Opposite its servo, each ankle of a small walking robot turns on a plain pivot, and this is the rotating half; two are needed a year. Take the rear face of the leg's 1 mm sheet fork as datum. The fork is 19.5 mm wide, with a 9.4 mm arch on the axis and clearance holes for three 2 mm tapping screws at 0°, 90° and 180° on a 14 mm circle; a 1.6 mm pin aligns the part at 270°. The foot's plate lies 5.5 mm behind, with a 4.2 mm steel pin standing 4 mm proud, ended by a 7 x 0.5 mm washer and an M3 screw. Servo screw heads, 3.5 mm across and 1.3 mm high, sit on the plate 11 mm from the axis. The part must float 0.5 mm each way along the pin, carry 8 N and roll through 77°, without grease.

Running dry on steel at low load suits acetal, turned from bar so that pilot and bore come from one chucking. The bore is 4.3 mm on the 4.2 mm pin and 3 mm long; 8 N gives about 0.7 MPa.

The back of the hub stops 5 mm behind the fork, 0.5 mm short of the plate. A 7.3 mm recess takes the washer, and its floor leaves another 0.5 mm. That gives the float both ways.

The 19 mm disc is 4 mm thick, so the tapping screws get about six turns. An 8.9 mm pilot leads it into the arch. Four equal 1.6 mm holes take the three screws and the aligning pin.

The servo's screw heads reach in to 9.2 mm from the axis, under the disc's rim. When the part floats back, only 1 mm is left above the plate, so the rear edge is bevelled by 0.7 mm to pass them.

CAD program (CadQuery, mm):

```python
"""Idler."""

import math
import cadquery as cq

T = 1.0  # bracket sheet
TAPPING_HOLE = 1.6
LEAD_IN = 0.3
HORN_FACE = 41  # above the servo's base
HORN_R = 7  # radius of the screw circle, the same here as in the horn, the disc on the servo's shaft
YOKE_FRONT = -25.5
YOKE_REAR = 24
ARCH_D = 9.4
SERVO_BASE_Y = YOKE_REAR - T - HORN_FACE
HOLDER_Y = SERVO_BASE_Y - T
STANDOFF_D, STANDOFF_L = 4.2, 5  # M3 self-clinching standoff as the idler's pin, in a hole of its shank's size
IDLER_D, IDLER_T, IDLER_FIT = 19, 4, 0.1
PILOT_D, PILOT_L = ARCH_D - 0.5, 1
IDLER_HUB_D, IDLER_RECESS_D = 11, 7.3
IDLER_PLAY, IDLER_BEVEL = 0.5, 0.7  # it floats each way with the yoke's span, clear of the case screws
IDLER_BACK = HOLDER_Y - (YOKE_FRONT + T) - IDLER_PLAY
IDLER_FLOOR = IDLER_BACK - (STANDOFF_L - T) + 2 * IDLER_PLAY


def circle_of(radius, angles):
    return [(radius * math.cos(math.radians(a)), radius * math.sin(math.radians(a))) for a in angles]


HORN_HOLES = circle_of(HORN_R, range(0, 360, 90))  # in horns and idlers

bore, lead_in = (STANDOFF_D + IDLER_FIT) / 2, LEAD_IN
idler = (
    cq.Workplane("XZ")
    .polyline([
        (bore + lead_in, -IDLER_BACK), (IDLER_HUB_D / 2, -IDLER_BACK), (IDLER_HUB_D / 2, -IDLER_T),
        (IDLER_D / 2 - IDLER_BEVEL, -IDLER_T), (IDLER_D / 2, IDLER_BEVEL - IDLER_T),
        (IDLER_D / 2, -lead_in), (IDLER_D / 2 - lead_in, 0), (PILOT_D / 2, 0), (PILOT_D / 2, PILOT_L - lead_in),
        (PILOT_D / 2 - lead_in, PILOT_L), (IDLER_RECESS_D / 2, PILOT_L), (IDLER_RECESS_D / 2, -IDLER_FLOOR),
        (bore, -IDLER_FLOOR), (bore, lead_in - IDLER_BACK),
    ])
    .close()
    .revolve(360, (0, 0, 0), (0, 1, 0))
    .copyWorkplane(cq.Workplane("XY"))
    .pushPoints(HORN_HOLES)
    .hole(TAPPING_HOLE, IDLER_T)
)

result = idler
```
